- Inside a robot's column, this shaft carries the reach drive's torque from a reducer at the foot to the arm on top.
- Datum: column axis, and the floor of the lower socket.
- Lower socket: 30.02 mm bore, 8 mm deep. Upper socket: 29.82 mm bore, 3 mm deep, its floor 444 mm up.
- Both floors have six holes for M3 and two for 3 mm pins, on a 24 mm circle. The pins are opposite each other, and in line from floor to floor; the screws are evenly spaced, the nearest 30 degrees from a pin.
- Between the sockets, the shaft passes fixed bores of 32 mm and more without touching.
- A cable and hose bundle of 3.7 mm goes up the middle, loose, and twists as the arm moves.
- Torque: 34 N m at peak, either way, over 77 degrees each side. Bearings elsewhere carry the arm's weight.
- One milliradian of twist moves the hand by up to 0.4 mm.
- Yearly need: 200.

Stiffness in twist matters most here, because the hand shows every milliradian. The shaft is a stainless tube, turned, with an 18 mm bore and about 30 mm outside. At 34 N m it twists 34,000 × 444/(77,000 × 67,100) = 0.003 rad, or about 1.2 mm at the hand, and this goes when the torque does. Aluminium of the same size would twist three times as far.

The bore leaves a 6 mm wall. The 24 mm circle runs down its middle, so each M3 thread has at least 1.4 mm of metal on either side. 

Two pins at each end carry the torque even if the screws slip: 34,000/24 = 1,420 N each. Pressed 6 mm deep, a 3 mm pin bears on the shaft with 79 MPa.

The lowest 16 mm is turned to 30 mm for its socket. The rest is 29.8 mm, which fits the upper socket and leaves 1.1 mm all round in the 32 mm bores.

The part in FreeCAD (millimetres):

```python
"""Inner shaft."""

import FreeCAD as App
import Part
from FreeCAD import Vector
import math

SHAFT_D = 30
SHAFT_WAIST = 29.8
SHAFT_BORE = 18
SHAFT_CIRCLE = 24
SHAFT_Z = 264
SHAFT_TOP = 708
SHAFT_SEAT_L = 16
PEG_PRESS = 0.02
PIN_ROOM = 1.5  # the room past a dowel's ends
UP, DOWN = Vector(0, 0, 1), Vector(0, 0, -1)
PITCH = {3: 0.5}


def ring(z, circle, count, start=0):
    angles = [math.radians(start + 360 * k / count) for k in range(count)]
    return [Vector(circle / 2 * math.cos(a), circle / 2 * math.sin(a), z) for a in angles]


def tap(d, length, grip, places, into):
    """Tapped holes: blind, with two pitches of thread and two of core hole past the tip; grip is the length that passes before the thread."""
    pitch = PITCH[d]
    holes = []
    for place in places:
        holes.append(Part.makeCylinder(d / 2, length - grip + 2 * pitch, place, into))
        holes.append(Part.makeCylinder((d - pitch) / 2, length - grip + 4 * pitch, place, into))
    return holes


def seat_pins(d, length, out, places, into):
    """Reamed blind holes that the pins are pressed into; each pin stands `out` of its hole."""
    return [Part.makeCylinder((d - PEG_PRESS) / 2, length - out + PIN_ROOM, place, into) for place in places]


def half_section(top, edge=0.3):
    """The section of the turned piece; its outer corners are broken by edge."""
    bore, waist, seat = SHAFT_BORE / 2, SHAFT_WAIST / 2, SHAFT_D / 2
    points = [
        (bore, edge),
        (bore, top - edge),
        (bore + edge, top),
        (waist - edge, top),
        (waist, top - edge),
        (waist, SHAFT_SEAT_L),
        (seat, SHAFT_SEAT_L),
        (seat, edge),
        (seat - edge, 0),
        (bore + edge, 0),
    ]
    return Part.Face(Part.makePolygon([Vector(x, 0, z) for x, z in points + points[:1]]))


top = SHAFT_TOP - SHAFT_Z
shaft = half_section(top).revolve(Vector(0, 0, 0), Vector(0, 0, 1), 360)

holes = tap(3, 12, 6.5, ring(0, SHAFT_CIRCLE, 6, 30), UP)  # Shaft foot screw
holes += tap(3, 10, 4.5, ring(top, SHAFT_CIRCLE, 6, 30), DOWN)  # Shaft top screw
holes += seat_pins(3, 10, 4, ring(0, SHAFT_CIRCLE, 2), UP)  # Drive pin
holes += seat_pins(3, 10, 4, ring(top, SHAFT_CIRCLE, 2), DOWN)

result = shaft.cut(holes)
Part.show(result)
```
